One form carries either drive track of a window cleaning robot, with motor and gears; 200,000 a year. Datum: mid-length of the track, on the glass; x along it, y off the glass, z inboard from a plane 3.5 mm inboard of the track.

- Sprocket bush, 9 × 5 mm, at (−37.5, 17), from z −2. Idler pin, 5 mm, at (37.7, 17). Gear pin, 3 mm, at (−21.7, 22.75). Gears 25.1 and 20.4 mm across.
- Motor 27.7 × 47 mm, along x at y 36.35, z 14.5, face at x −8.9, with a 10 × 2 mm boss. Its can has a locating notch toward −z, 21 mm from the face, 4 × 3 mm and 1 mm deep. Its worm's bearing, 9 × 4 mm, starts at x −33.9.
- A gear cover meets the part at z 14.5, with 2.2 mm screws at (−40, 34.6), (12.1, 54.7) and (12.1, 17.9).
- Track: z −3.5 to −23.5, 34 mm high, 25.4 mm between its teeth. A side plate screws on at (±9, 17), z −19.
- Chassis seats at y 22: 2.9 mm screws at x ±62.5, z −7.5 and 7. Between each pair runs a 2.2 mm chassis rib, notched at z −2 to 0 down to y 19 to take the part.
- Loads: 49 N along the track, 53 N from the glass, 29 N along the worm.
- Spray outside, grease inside. Avoid mould slides.

Gear centres must hold under load, so one PA6-GF30 moulding carries bush, pins, bearing and motor. A 2 mm plate at z −2 to 0 divides the wet side from the greasy one.

Inboard, walls of 1.8 mm, thinning to 1.5 mm, surround the gears. The case splits at the motor's axis, so the frame holds half of the motor and half of the bearing's seat, and the cover closes over both. Two thin walls grip the bearing's edges and take the worm's 29 N either way.

Outboard, a hood arches over the track and keeps spray off. A hollow shoe, 40 × 24.6 mm, backs the track between its wheels with 0.4 to 0.7 mm to spare, so the glass can't push the belt in far. Two posts carry the side plate.

The feet are 3 mm thick. Their screw holes run across the mould's pull, so I open them into slots toward the edge, and no slide is needed.

The model, in build123d:

```python
"""Track frame."""

import math
from build123d import *

THIN = 2
RIB = 1.6
DRAFT, DEEP_DRAFT = 1, 0.6
PLAY = 0.3
LEAD_IN = 0.4
PILOT = 2.3
CLEAR = 3.2
BOSS = 6.6
SMALL_PILOT = 1.75
SMALL_BOSS = 5.4
SPLIT_Z = 14.5
CASE_WALL = 1.8
TRACK_R = 17
WHEELBASE = 75
PLATE_R = 15
SIDE_Z = -24
TAKE_UP = 0.2  # the idler stands so much further out, and stretches the track to about 25 N
SPROCKET, IDLER = (-WHEELBASE / 2, TRACK_R), (WHEELBASE / 2 + TAKE_UP, TRACK_R)
SHOE, SIDE_SCREWS, SIDE_SEAT_Z = (40, 24.6), [(-9, TRACK_R), (9, TRACK_R)], -19
LUG_X, LUG_Y, LUG_T, LUG_W, LUG_ZS = 62.5, 22, 3, 8, (-7.5, 7)
SADDLE_T, SADDLE_Z = 2.2, 19  # the frame and a rib of the chassis are notched into each other at both ends
HOOD_R = TRACK_R + 1.5
SPUR_MODULE = 0.8
PINION_TEETH = 12
GEAR_TEETH = 30
SPUR_ANGLE = 20
WORM_MODULE = 0.6
WHEEL_TEETH = 32
WORM_PITCH_D = 8
WORM_L = 12
WORM_START = 6
WORM_BEARING = (4, 9, 4)
WORM_COLLAR = (5.4, 3)
SPUR_CENTRES = SPUR_MODULE * (PINION_TEETH + GEAR_TEETH) / 2
CLUSTER = (SPROCKET[0] + SPUR_CENTRES * math.cos(math.radians(SPUR_ANGLE)), SPROCKET[1] + SPUR_CENTRES * math.sin(math.radians(SPUR_ANGLE)))
MOTOR_REACH = 12.8  # from the motor's face to the mesh
MOTOR = (CLUSTER[0] + MOTOR_REACH, CLUSTER[1] + (WORM_MODULE * WHEEL_TEETH + WORM_PITCH_D) / 2, SPLIT_Z)
MOTOR_D = 27.7
MOTOR_L = 47
MOTOR_BOSS = (10, 2)
MOTOR_NOTCH = (21, 4, 3, 1)  # the can's locating notch: from the face, long, wide, deep
BEARING_X = MOTOR[0] - WORM_START - WORM_L - WORM_COLLAR[1]  # its inner face
BEARING_LAND, BEARING_WALL, BEARING_SHOULDER_D = 1, 2.2, 7.8
CASE_ROOMS, WORM_ROOM = ((SPROCKET, 26.4), (CLUSTER, 21.8)), (BEARING_X - WORM_BEARING[2] + BEARING_LAND + 0.15, MOTOR[0] - THIN, CLUSTER[1], MOTOR[1] + 5.4)
CRADLE_XS = (MOTOR[0] + 4, MOTOR[0] + MOTOR_NOTCH[0])
CASE_SCREWS = [(-40, 34.6), (CRADLE_XS[1], MOTOR[1] + 18.4), (CRADLE_XS[1], MOTOR[1] - 18.4)]
MAIN_BUSH = (5, 9, 5)
CLUSTER_PIN, IDLER_PIN, IDLER_PIN_Z = (3, 20), (5, 28), -24.6  # ISO 2338
UP = (Align.CENTER, Align.CENTER, Align.MIN)
CUT = Mode.SUBTRACT


def tan(degrees):
    return math.tan(math.radians(degrees))


def peg(spots, d, z0, z1, mode=Mode.ADD, draft=DRAFT):
    """Round bosses or cored holes, d across at z0 and narrowing toward z1."""
    high = abs(z1 - z0)
    with Locations(*[Location((x, y, z0), (0 if z1 > z0 else 180, 0, 0)) for x, y in spots]):
        if draft:
            Cone(d / 2, d / 2 - high * tan(draft), high, align=UP, mode=mode)
        else:
            Cylinder(d / 2, high, align=UP, mode=mode)


def bore(spots, d, z0, z1, lead_in=LEAD_IN):
    """Parallel holes from z0 to z1, with a lead-in at z0."""
    peg(spots, d, z0, z1, CUT, 0)
    if lead_in:
        peg(spots, d + 2 * lead_in, z0, z0 + math.copysign(lead_in, z1 - z0), CUT, 45)


def cored_hole(spots, d, z0, z1):
    """Holes with draft, d across at their mouth at z0, and with a lead-in."""
    peg(spots, d, z0, z1, CUT, DEEP_DRAFT)
    peg(spots, d + 2 * LEAD_IN, z0, z0 + math.copysign(LEAD_IN + 0.1, z1 - z0), CUT, 45)


def stand(outline, z0, z1, mode=Mode.ADD, draft=DRAFT):
    """Walls, ribs or pockets: the outline at z0, narrowing toward z1."""
    prism = extrude(outline, abs(z1 - z0), dir=(0, 0, 1), taper=draft, mode=Mode.PRIVATE)
    add((prism if z1 > z0 else prism.mirror(Plane.XY)).moved(Pos(0, 0, z0)), mode=mode)


def boxes(*limits, radius=0):
    """Rectangles, each from x0 to x1 and y0 to y1."""
    with BuildSketch(mode=Mode.PRIVATE) as sketch:
        for x0, x1, y0, y1 in limits:
            with Locations(((x0 + x1) / 2, (y0 + y1) / 2)):
                RectangleRounded(x1 - x0, y1 - y0, radius) if radius else Rectangle(x1 - x0, y1 - y0)
    return sketch.sketch


def pads(spots, long, wide, radius=0):
    """Rectangles of one size, centred on the spots."""
    return boxes(*[(x - long / 2, x + long / 2, y - wide / 2, y + wide / 2) for x, y in spots], radius=radius)


def slots(spots, centres, d, turn=0):
    with BuildSketch(mode=Mode.PRIVATE) as sketch:
        with Locations(*spots):
            SlotCenterToCenter(centres, d, rotation=turn)
    return sketch.sketch


def section(points, plane=Plane.XZ):
    with BuildSketch(plane, mode=Mode.PRIVATE) as sketch:
        with BuildLine():
            Polyline(*points, close=True)
        make_face()
    return sketch.sketch


def gear_case(z0, z1, grow, mode):
    """The room round the gears, or with grow its outside."""
    for centre, d in CASE_ROOMS:
        peg([centre], d + 2 * grow, z0, z1, mode, DEEP_DRAFT)
    x0, x1, y0, y1 = WORM_ROOM
    stand(boxes((x0 - grow, x1 + grow, y0, y1 + grow), radius=1 + grow), z0, z1, mode, DEEP_DRAFT)


def case_ear():
    return slots([(CASE_SCREWS[0][0], CASE_SCREWS[0][1] - 2)], 4, SMALL_BOSS, 90)


def motor_bed(d, x0, x1, mode=CUT):
    with Locations(Location((x0, *MOTOR[1:]), (0, 90, 0))):
        Cylinder(d / 2, x1 - x0, align=UP, mode=mode)


def bearing_walls(z0, z1):
    """Two thin walls across the worm's room, each with half a seat for one edge of the ball bearing."""
    inner, outer, y, top = BEARING_X - BEARING_LAND, BEARING_X - WORM_BEARING[2] + BEARING_LAND, MOTOR[1], WORM_ROOM[3] + 1
    stand(section([(inner, y - 6.4), (inner + BEARING_WALL, y - 5.1), (inner + BEARING_WALL, top), (inner, top)], Plane.XY), z0, z1, draft=DEEP_DRAFT)
    stand(boxes((outer - BEARING_WALL - 0.2, outer - 0.3, y - 5.6, top)), z0, z1, draft=DEEP_DRAFT)
    motor_bed(WORM_BEARING[1] + 0.1, BEARING_X - WORM_BEARING[2] - 0.05, BEARING_X + 0.05)
    motor_bed(BEARING_SHOULDER_D, outer - BEARING_WALL - 0.5, inner + BEARING_WALL + 0.3)


reach, low = LUG_X + LUG_W / 2, LUG_Y - 5
cradle = CASE_SCREWS[1][1] - CASE_SCREWS[2][1]
with BuildPart() as hood:  # keeps the track's spray from the electrics
    stand(slots([(0, TRACK_R)], WHEELBASE, 2 * (HOOD_R + THIN)), -THIN, SIDE_Z, draft=DEEP_DRAFT)
    stand(slots([(0, TRACK_R)], WHEELBASE, 2 * HOOD_R), SIDE_Z, -THIN, CUT, DEEP_DRAFT)
    stand(boxes((-reach, reach, LUG_Y + 1, 2 * (HOOD_R + THIN))), -THIN, SIDE_Z, Mode.INTERSECT, DEEP_DRAFT)
with BuildPart() as frame:
    # inboard: the gear case and the motor's cradle
    gear_case(0, SPLIT_Z, CASE_WALL, Mode.ADD)
    stand(pads([(x, MOTOR[1]) for x in CRADLE_XS], THIN, cradle), 0, SPLIT_Z, draft=DEEP_DRAFT)
    peg(CASE_SCREWS[1:], SMALL_BOSS, 0, SPLIT_Z, draft=DEEP_DRAFT)
    stand(case_ear(), 0, SPLIT_Z, draft=DEEP_DRAFT)
    gear_case(SPLIT_Z, 0, 0.15, CUT)
    motor_bed(MOTOR_BOSS[0] + 0.1, MOTOR[0] - 2 * THIN, MOTOR[0])
    motor_bed(MOTOR_D, MOTOR[0], MOTOR[0] + MOTOR_L)
    stand(pads([(CRADLE_XS[1], MOTOR[1])], THIN + 1, MOTOR_NOTCH[2] - PLAY), 0, SPLIT_Z - MOTOR_D / 2 + MOTOR_NOTCH[3] - 0.2, draft=0)  # keys the motor by its notch
    bearing_walls(0, SPLIT_Z)
    peg([SPROCKET], MAIN_BUSH[1] + 4, 0, MAIN_BUSH[2] - THIN)
    peg([CLUSTER], CLUSTER_PIN[0] + 4, 0, MAIN_BUSH[2] - THIN)
    peg([IDLER], IDLER_PIN[0] + 4, 0, IDLER_PIN_Z + IDLER_PIN[1] + RIB)
    with BuildSketch(Plane.XY.offset(-THIN)):
        add(slots([(0, TRACK_R)], WHEELBASE, 2 * (HOOD_R + THIN)))
        add(boxes((-reach, reach, -TRACK_R, low)), mode=CUT)
        add(slots([(0, TRACK_R)], WHEELBASE, 2 * PLATE_R))
        add(boxes((-reach, reach, low, LUG_Y + 2 * LUG_T), radius=1))
        add(boxes((CASE_SCREWS[0][0] - 4, 0, low, WORM_ROOM[3] + CASE_WALL + 0.5), (MOTOR[0], CRADLE_XS[1] + 4, low, CASE_SCREWS[1][1] + 3), radius=3))
    extrude(amount=THIN)
    # outboard: the hood, the shoe that backs the track, and the posts of the side plate; on both sides: the feet
    add(hood.part)
    stand(pads([(0, TRACK_R)], *SHOE, 5), -THIN, SIDE_Z, draft=DEEP_DRAFT)
    stand(pads([(0, TRACK_R)], SHOE[0] - 3.4, SHOE[1] - 3.4, 3.3), SIDE_Z, -THIN, CUT, DEEP_DRAFT)
    peg(SIDE_SCREWS, BOSS, -THIN, SIDE_SEAT_Z, draft=DEEP_DRAFT)
    for z, root, out in zip(LUG_ZS, (-THIN, 0), (-1, 1)):
        stand(pads([(s * LUG_X, LUG_Y + LUG_T / 2) for s in (1, -1)], LUG_W, LUG_T + 0.2), root, z + 4.5 * out, draft=DEEP_DRAFT)
        with BuildSketch(Plane.XZ.offset(-LUG_Y - LUG_T / 2)):
            with Locations((LUG_X, z), (-LUG_X, z)):
                Circle(CLEAR / 2)
                Polygon(*[(-CLEAR / 2, 0), (-CLEAR / 2 - 0.1, 6 * out), (CLEAR / 2 + 0.1, 6 * out), (CLEAR / 2, 0)][::-out], align=None)
        extrude(amount=LUG_T, both=True, mode=CUT)
    with BuildSketch():
        with Locations((LUG_X, SADDLE_Z + 0.2), (-LUG_X, SADDLE_Z + 0.2)):
            Polygon((SADDLE_T / 2, 0), (-SADDLE_T / 2, 0), (-SADDLE_T / 2, -1), (-SADDLE_T / 2 - 1, -3), (SADDLE_T / 2 + 1, -3), (SADDLE_T / 2, -1), align=None)
    extrude(amount=-THIN, mode=CUT)
    cored_hole(CASE_SCREWS, SMALL_PILOT, SPLIT_Z, 0)
    cored_hole(SIDE_SCREWS, PILOT, SIDE_SEAT_Z, -THIN)
    bore([SPROCKET], MAIN_BUSH[1] - 0.09, MAIN_BUSH[2] - THIN, -THIN)  # gear and sprocket keep the bush in
    bore([CLUSTER], CLUSTER_PIN[0] - 0.03, MAIN_BUSH[2] - THIN, 0)
    bore([IDLER], IDLER_PIN[0] - 0.04, -THIN, IDLER_PIN_Z + IDLER_PIN[1])

result = frame.part
```
